This plate closes a drone's four diagonal arms in from above and carries the electronics. From the centre, x sideways and y aft:

- M3 screws come up from below at (±15.25, ±15.25), through the board stack, and at (±38.9, ±38.9). They must hold before any board is on.
- M3 screws pass at (±48.8, ±48.8), and at (±19.3, ±34.6) and (±14.7, 95) into 5 mm standoffs above.
- A 28 mm square video transmitter with M2 threads on a 20 mm square is centred at y 75, and a 12 mm square receiver at y 96.5.
- Two capacitors and two splices need tying down at y 48, in a bundle 20 mm wide.
- Motor wires climb from below past (±52, ±28) and (±38, ±18).

Each arm lifts 66 N at 239.5 mm from the centre. Yearly need: 1,000.

The eight screws that must hold on their own get press nuts, in 4.2 mm holes. The nuts' flanges lie on top, so the pull of a screw from below seats them. All other M3 holes are 3.2 mm.

I rout the plate from 3 mm phenolic laminate with carbon cloth. It reaches 75 mm along each diagonal, because a lifting arm bears up against its outer edge: the further out that edge lies, the shorter the arm's free length.

Between front and rear arms the sides are drawn in to a waist with a 20 mm radius. The motor wires come up there, outside the edge, without a hole to chafe in.

The tail is 31 mm wide beside the transmitter and widens to 38 at the rear standoffs, which leaves 2.7 mm beside their holes. Four 2.2 mm holes take the transmitter's screws. Two 3.2 mm holes at x ±10.5 let one cable tie pass round the whole bundle.

CAD program (OpenSCAD, mm):

```openscad
// Middle plate.

$fn = 96;

PLATE_T = 3;
M3_CLEAR = 3.2;
M2_CLEAR = 2.2;
PRESS_NUT_HOLE = 4.2;
CORNERS = [[1, -1], [1, 1], [-1, 1], [-1, -1]];  // front left, rear left, rear right, front right
STACK = 30.5;  // standard flight stack: four M3 on a 30.5 square
// along each arm from the centre
ARM_BOLT_R = 55;
POST_R = 69;
EAR_R = 75;
MID_STANDOFF = [19.3, 34.6];
TAIL_STANDOFF = [14.7, 95];
ARM_ROOT_W = 15;
MIDDLE_FRONT_Y = -58;
MIDDLE_WAIST_X = 32;
MIDDLE_WAIST_R = 20;
TAIL_OUTLINE = [[22, 42, 11], [15.5, 62, 30], [15.5, 86, 8], [19, 91, 5], [19, 100, 4], [8, 104, 6]];
CENTRE_VENT = 12;
CAN_D = 10;
SPLICE_W = 5.6;
SPLICE_H = 9.6;
SPLICE_Y = 48;
SPLICE_RISE = (SPLICE_H - SPLICE_W) / 2;
SPLICE_X = sqrt(pow((CAN_D + SPLICE_W) / 2, 2) - pow(CAN_D / 2 - SPLICE_RISE, 2));
VTX_PATTERN = 20;
VTX_Y = 75;
TIE_T = 1;
eps = 0.01;

function unit(v) = v / norm(v);

// The points of an arc of radius r that rounds the corner p between a and b.
function corner_arc(a, p, b, r) =
    let (
        u = unit(a - p),
        v = unit(b - p),
        half_angle = acos(u * v) / 2,
        centre = p + unit(u + v) * r / sin(half_angle),
        start = p + u * r / tan(half_angle) - centre,
        from = atan2(start.y, start.x),
        turn = sign(v.x * u.y - v.y * u.x) * (180 - 2 * half_angle),
        steps = ceil($fn * abs(turn) / 360)
    )
    [for (i = [0 : steps]) centre + r * [cos(from + turn * i / steps), sin(from + turn * i / steps)]];

// A face inside corners [x, y, radius].
module rounded(corners) {
    n = len(corners);
    xy = [for (c = corners) [c.x, c.y]];
    polygon([
        for (i = [0 : n - 1])
            each corner_arc(xy[(i + n - 1) % n], xy[i], xy[(i + 1) % n], corners[i][2])
    ]);
}

function about_y(half) =
    concat(half, [for (i = [len(half) - 1 : -1 : 0]) [-half[i].x, half[i].y, half[i][2]]]);

// x and y of a place on an arm; aside counts toward the flank of the aircraft.
function on_arm(along, aside, corner = [1, 1]) =
    [corner.x * (along + aside) / sqrt(2), corner.y * (along - aside) / sqrt(2)];

function pair(p) = [p, [-p.x, p.y]];

function four(p) = [for (s = CORNERS) [s.x * p.x, s.y * p.y]];

// A corner of the end of a body plate over an arm.
function ear(corner, aside) =
    let (p = on_arm(EAR_R, aside, corner)) [p.x, p.y, 5];

module holes(places, d) {
    for (p = places)
        translate([p.x, p.y, -eps])
            cylinder(d = d, h = PLATE_T + 2 * eps);
}

STACK_HOLES = four([STACK / 2, STACK / 2]);
ARM_BOLTS = four(on_arm(ARM_BOLT_R, 0));
POSTS = four(on_arm(POST_R, 0));
MID_STANDOFFS = four(MID_STANDOFF);
SHORT_STANDOFFS = concat(MID_STANDOFFS, pair(TAIL_STANDOFF));
VTX_HOLES = four([VTX_PATTERN / 2, VTX_PATTERN / 2]);

front = CORNERS[0];
rear = CORNERS[1];
waist_y = MIDDLE_WAIST_X - ARM_ROOT_W * sqrt(2) + 1;
half = concat(
    [
        [49, MIDDLE_FRONT_Y, 4],
        ear(front, 9.5),
        [MIDDLE_WAIST_X, -waist_y, MIDDLE_WAIST_R],
        [MIDDLE_WAIST_X, waist_y, MIDDLE_WAIST_R],
        ear(rear, 9.5),
        ear(rear, -9.5)
    ],
    TAIL_OUTLINE
);

difference() {
    linear_extrude(PLATE_T) rounded(about_y(half));
    holes([[0, 0]], CENTRE_VENT);
    holes(concat(STACK_HOLES, ARM_BOLTS), PRESS_NUT_HOLE);
    holes(concat(SHORT_STANDOFFS, POSTS, pair([SPLICE_X + (SPLICE_W + TIE_T) / 2, SPLICE_Y])), M3_CLEAR);
    translate([0, VTX_Y, 0]) holes(VTX_HOLES, M2_CLEAR);
}
```
